This shaft takes the hand's torque from a lever hoist's brake, through the hollow sheave, to two idler wheels. z runs from the chain's plane toward the handwheel.

- Sheave: 17 mm bore, z -41.7 to 20.5, turning at its own speed.
- Idler wheels: 21 teeth, module 1.75, 25° pressure angle, shift -0.15, z -48.8 to -42.3, 28 mm off on each side.
- Brake hub: z 21 to 34.3, 17 mm bore with flats 14.2 apart; back it up at z = 21.
- Brake nut: Tr 14 x 8 P2, four starts, threaded z 48 to 64; it moves 1.7 mm inward and 1 mm outward.
- Stop cam: from z 65.3, 14.2 long, hexagon bore 10.5 with corners cut to 11.5, held by a 1.6 mm washer and an M8 nut 9.2 high.

Worst case: 56 N·m and 7.3 kN of brake clamp. Gears greased, brake dry. 20,000 a year.

With 28 mm centres and a 21-tooth wheel, the pinion has 11 teeth, cut on the shaft itself. It is 7.4 mm wide and overlaps the wheels at both faces. The neck behind it is 15 mm, just under the 15.4 mm tooth root, so the hob runs out freely. Torsion there is 16 x 56,000 / (π x 15³) = 85 MPa.

From z = -25 the shaft is 16.94 mm and runs in the sheave's bore. Flats 14.1 mm apart begin at z = 21; their ends are the shoulder that takes the brake's clamp.

A relief of 11.3 mm leads to the brake thread, which spans z 46 to 65.3 and covers the nut's whole travel. Then come a 10.3 mm hexagon, shorter than the cam so that the nut clamps the cam, and the M8 end.

The steel is 16MnCr5, turned, hobbed, case hardened to 60 HRC and ground on the running diameter. The M8 thread stays soft.

CAD program (CadQuery, mm):

```python
"""Pinion shaft."""

from math import acos, atan2, cos, degrees, hypot, pi, radians, sin, tan
import cadquery as cq

RUN = 0.06
SLIP = 0.1
EASY = 0.2
PINION = (1.75, 11, 0.15, 23)  # module, teeth, shift, tip
PRESSURE_ANGLE, BACKLASH = 25, 0.1
PINION_Z = (-49.3, -41.9)
SHAFT_D, SHAFT_NECK, THREAD_RELIEF, HUB_FLATS = 17, 15, 11.3, 14.2
BRAKE_THREAD, BRAKE_PITCH, BRAKE_LEAD = 14, 2, 8  # Tr 14 x 8 P2, four starts: at 11 degrees it doesn't lock itself
THREAD_ANGLE, THREAD_DEPTH, THREAD_FLOOR = 30, 1.25, 0.7
END_THREAD, SHAFT_END, CENTRE_HOLE = 8, 91.5, 2.5
THREAD_Z, CAM_SEAT_END, NECK_END = 46, 75, -25
DISC_T = 2.5
RATCHET_T = 4.5
HUB_Z, DISC_Z = 21, 25.5
RATCHET_Z = DISC_Z + DISC_T
CHANGE_Z = RATCHET_Z + RATCHET_T + DISC_T
HUB_END = CHANGE_Z - 0.7  # end of the brake hub's keyed bore
CAM_Z = 65.3
CAM_BORE = 11.5
CAM_HEX = 10.5


def polar(r, angle):
    return (r * cos(radians(angle)), r * sin(radians(angle)))


def stepped(z, *steps, edge=0.5):
    """Half section of a stepped round piece that starts at z; each step is (diameter, z of its end). Both ends are chamfered."""
    points = []
    for d, end in steps:
        points += [(d / 2, z), (d / 2, end)]
        z = end
    (r0, z0), (r1, z1) = points[0], points[-1]
    return [(0, z0), (r0 - edge, z0), (r0, z0 + edge), *points[1:-1], (r1, z1 - edge), (r1 - edge, z1), (0, z1)]


def revolved(section):
    return cq.Workplane("XZ").polyline(section).close().revolve(360, (0, 0, 0), (0, 1, 0))


def level(z):
    return cq.Workplane("XY", origin=(0, 0, z))


SHAFT = stepped(PINION_Z[0], (SHAFT_NECK, NECK_END), (SHAFT_D - RUN, HUB_END - 0.5), (THREAD_RELIEF, THREAD_Z), (BRAKE_THREAD, CAM_Z),
                (CAM_BORE - EASY, CAM_SEAT_END), (END_THREAD, SHAFT_END), edge=0.8)
SHAFT_GROOVE_Z = THREAD_Z - BRAKE_LEAD - BRAKE_PITCH  # where a groove of the brake thread crosses +x


def gear(module, teeth, shift, tip, thinned=BACKLASH):
    """Involute teeth, with the root that the hob's round corner leaves; one is centred on +x."""
    angle, pitch_r, corner = radians(PRESSURE_ANGLE), module * teeth / 2, 0.2 * module
    base, thick = pitch_r * cos(angle), module * (pi / 2 + 2 * shift * tan(angle)) - thinned
    involute = lambda r: tan(acos(base / r)) - acos(base / r)
    below = (1.25 - shift) * module - corner
    aside = thick / 2 + below * tan(angle) + corner / cos(angle)
    flank = []  # radius, and angle from the tooth's middle
    for slope in map(radians, (90, 65, 50, 40, 32)):
        along, out = below / tan(slope) + corner * cos(slope), pitch_r - below - corner * sin(slope)
        flank.append((hypot(along, out), (aside + below / tan(slope)) / pitch_r - atan2(along, out)))
    foot = max(base, flank[-1][0]) + 0.15 * module
    flank += [(r := foot + (tip / 2 - foot) * k / 5, thick / 2 / pitch_r + involute(pitch_r) - involute(r)) for k in range(6)]
    plan = cq.Workplane("XY").moveTo(*polar(flank[0][0], -degrees(flank[0][1])))
    for k in range(teeth):
        a, b = 360 * k / teeth, 360 * (k + 1) / teeth
        rising, falling, following = ([polar(r, at + side * degrees(h)) for r, h in flank] for at, side in ((a, -1), (a, 1), (b, -1)))
        plan = (
            plan.spline(rising[1:], includeCurrent=True)
            .threePointArc(polar(tip / 2, a), falling[-1])
            .spline(falling[-2::-1], includeCurrent=True)
            .threePointArc(polar(flank[0][0], (a + b) / 2), following[0])
        )
    return plan.close()


def thread_grooves(crest, start, end):
    """The grooves of the brake thread, cut inward from the crest's diameter; one turn begins at each pitch."""
    rows = [(crest / 2 - depth, THREAD_FLOOR / 2 + (THREAD_DEPTH - depth) * tan(radians(THREAD_ANGLE / 2))) for depth in (-0.2, THREAD_DEPTH)]
    helix = cq.Workplane(obj=cq.Wire.makeHelix(BRAKE_LEAD, BRAKE_LEAD, crest / 2))
    turn = (
        cq.Workplane("XZ")
        .polyline([*rows, *[(r, -half) for r, half in reversed(rows)]])
        .close()
        .sweep(helix, isFrenet=True)
    )
    count = int((end - start) / BRAKE_PITCH) + 2
    return turn.newObject([turn.val().moved(cq.Location((0, 0, start + k * BRAKE_PITCH))) for k in range(count)])


pinion = gear(*PINION).extrude(PINION_Z[1] - PINION_Z[0]).translate((0, 0, PINION_Z[0]))
hub_seat = level(HUB_Z).circle(SHAFT_D).rect(SHAFT_D, HUB_FLATS - SLIP).extrude(HUB_END - HUB_Z)
cam_seat = level(CAM_Z).circle(SHAFT_D).polygon(6, (CAM_HEX - EASY) / cos(radians(30))).extrude(CAM_SEAT_END - CAM_Z)
centre = revolved([(0, SHAFT_END - CENTRE_HOLE), (CENTRE_HOLE * tan(radians(30)), SHAFT_END), (0, SHAFT_END)])

result = (
    revolved(SHAFT)
    .union(pinion)
    .cut(hub_seat)
    .cut(cam_seat)
    .cut(thread_grooves(BRAKE_THREAD, SHAFT_GROOVE_Z, CAM_Z))
    .cut(centre)
)
```
